This part forms both sides and the roof of a microwave oven's cavity. Depths run from the oven's front face, heights from the bench.

- Inside: 418 wide, from the floor at 54 up to 282. It fills the space between the flat front frame (back face at 0.8) and the flat rear wall (at 454), and is welded to both and to the floor sheet.
- Right wall, outside: a waveguide, 80 wide and 32 high inside, centred at depth 235, height 206.8. Its cover hangs on two push clips for 6 mm holes at depths 183 and 287, height 215.
- Right wall, outside: an air and lamp duct over depths 70 to 160, heights 138 to 182. Air and light must enter there.
- Left wall: steam must leave toward vents in the case, at depths 78 to 242, heights 166 to 261.
- 2450 MHz inside, none outside; steam; up to 120 °C.
- 200,000 a year.

One sheet bent to a U gives three walls with no seam along the roof's edges, where microwaves could leak. It is 0.6 mm DC01, pierced and lapped in a progressive die, then bent with an inside radius of 3 mm and painted after welding.

Laps 10 mm wide turn outward along the bottom edges and at both ends, where spot-welding electrodes reach them from outside. The laps cannot run round the bends, so there the sheet itself butts on frame and rear wall. The roof's laps are 400 mm long and stop 9 mm short of the side walls, just before the bends. That leaves about 18 mm of unwelded butt at each corner, and 28 mm between spots set 5 mm in from the laps' ends. Laps only 338 mm long would leave 49 mm of butt and 59 mm between those spots. This is close to half the 122 mm wavelength, so a gap there could radiate as a slot aerial does, and the corners would miss the need for no microwaves outside. The upper hinge seat, which stands on the roof's left front corner from depth 4 to 60, must be welded on after these spots, and so after the front frame is in place, or it bars the electrode.

The feed opening is 78 × 30, 1 mm inside the waveguide all round, so a small shift in welding does not leave a step in the guide's way.

Air and light enter through 55 holes and steam leaves through 80. They are 4 mm across, tiny beside the 122 mm wavelength, so air passes and microwaves do not. The outlet has about 1000 mm², the inlet about 690.

The part in FreeCAD (millimetres):

```python
"""Cavity wrapper. The origin is the middle of the cavity's width and depth, on its floor: y = 0 is depth 227.4, z = 0 is height 54."""

import math

import FreeCAD as App
import Part
from FreeCAD import Vector

THIN = 0.6
SHEET = 0.8
REAR = 454
TOP = 304
WIDTH = 555
CAV_W = 418
FLOOR = 54
CEILING = 282
LAP = 10
CAV_Y, CAV_D = (SHEET + REAR) / 2, REAR - SHEET
GUIDE_Y = 235
GUIDE_Z = 190
GUIDE_W = 80
GUIDE_H = 32
CLIPS = [(GUIDE_Y + y, GUIDE_Z + 25) for y in (-52, 52)]
DUCT_Y = 70
DUCT_Z = 160
DUCT_L = 90
X, Y, Z = Vector(1, 0, 0), Vector(0, 1, 0), Vector(0, 0, 1)


def flange(at, out, fold, span, height, t):
    """A flange on the sheet's edge whose middle, on the face that it folds toward, is at."""
    s = math.sqrt(0.5)
    normal = out.cross(fold)
    start = at - normal * (span / 2)

    def point(x, y):
        return start + out * x + fold * y

    outer = Part.Arc(point(0, -t), point(2 * t * s, t - 2 * t * s), point(2 * t, t))
    sides = Part.makePolygon(
        [point(2 * t, t), point(2 * t, height - t), point(t, height - t), point(t, t)]
    )
    inner = Part.Arc(point(t, t), point(t * s, t - t * s), point(0, 0))
    close = Part.makeLine(point(0, 0), point(0, -t))
    wire = Part.Wire([outer.toShape()] + sides.Edges + [inner.toShape(), close])
    return Part.Face(wire).extrude(normal * span)


def edges_along(shape, axis):
    """The straight edges of a box that run along axis."""
    return [e for e in shape.Edges if abs(e.tangentAt(e.FirstParameter).dot(axis)) > 0.99]


def arch(width, top, bottom, r):
    """A block as deep as the cavity, with its two upper edges rounded."""
    block = Part.makeBox(width, CAV_D, top - bottom, Vector(-width / 2, -CAV_D / 2, bottom))
    upper = [e for e in edges_along(block, Y) if e.CenterOfMass.z > (top + bottom) / 2]
    return block.makeFillet(r, upper)


def holes(y, z, columns, rows, way):
    """Drills for a grid of holes around y, z, through the side that way points to."""
    return [
        Part.makeCylinder(
            2,
            half + 1,
            middle + Vector(0, y + 7 * (i - (columns - 1) / 2), z + 7 * (j - (rows - 1) / 2)),
            way,
        )
        for i in range(columns)
        for j in range(rows)
    ]


k, high, radius = 2 * THIN, CEILING - FLOOR, 3
half, end = CAV_W / 2 + THIN, CAV_D / 2 - k

inside = arch(CAV_W, high, k, radius)
wrapper = arch(2 * half, high + THIN, k, radius + THIN).cut(inside)

# only the corners butt on frame and rear wall
for y in (-CAV_D / 2, CAV_D / 2):
    for width, height in ((CAV_W - 16, TOP), (WIDTH, high - 9)):
        wrapper = wrapper.cut(
            Part.makeBox(width, 2 * k, 2 * height, Vector(-width / 2, y - k, -height))
        )

laps = []
for way in (1, -1):  # laps for the welds
    laps.append(flange(Vector(way * half, 0, k), -Z, X * way, CAV_D - 8, LAP, THIN))
    # the roof's laps run to near the bends, so that no gap between spots is long enough to radiate
    laps.append(flange(Vector(0, way * end, high + THIN), Y * way, Z, CAV_W - 18, LAP, THIN))
    for side in (1, -1):
        laps.append(
            flange(
                Vector(side * half, way * end, high / 2 - 2), Y * way, X * side, high - 16, LAP, THIN
            )
        )
wrapper = wrapper.multiFuse(laps).removeSplitter()

middle = Vector(0, -CAV_Y, -FLOOR)
feed = Part.makeBox(  # feed opening
    half + 1,
    GUIDE_W - 2,
    GUIDE_H - 2,
    middle + Vector(0, GUIDE_Y - GUIDE_W / 2 + 1, GUIDE_Z + SHEET + 1),
)
feed = feed.makeFillet(3, edges_along(feed, X))
clips = [Part.makeCylinder(3, half + 1, middle + Vector(0, y, z), X) for y, z in CLIPS]
air = holes(DUCT_Y + DUCT_L / 2, DUCT_Z, 11, 5, X)  # air and light come in
steam = holes(160, 235, 16, 5, -X)  # steam goes out

result = wrapper.cut([feed] + clips + air + steam).removeSplitter()
Part.show(result)
```
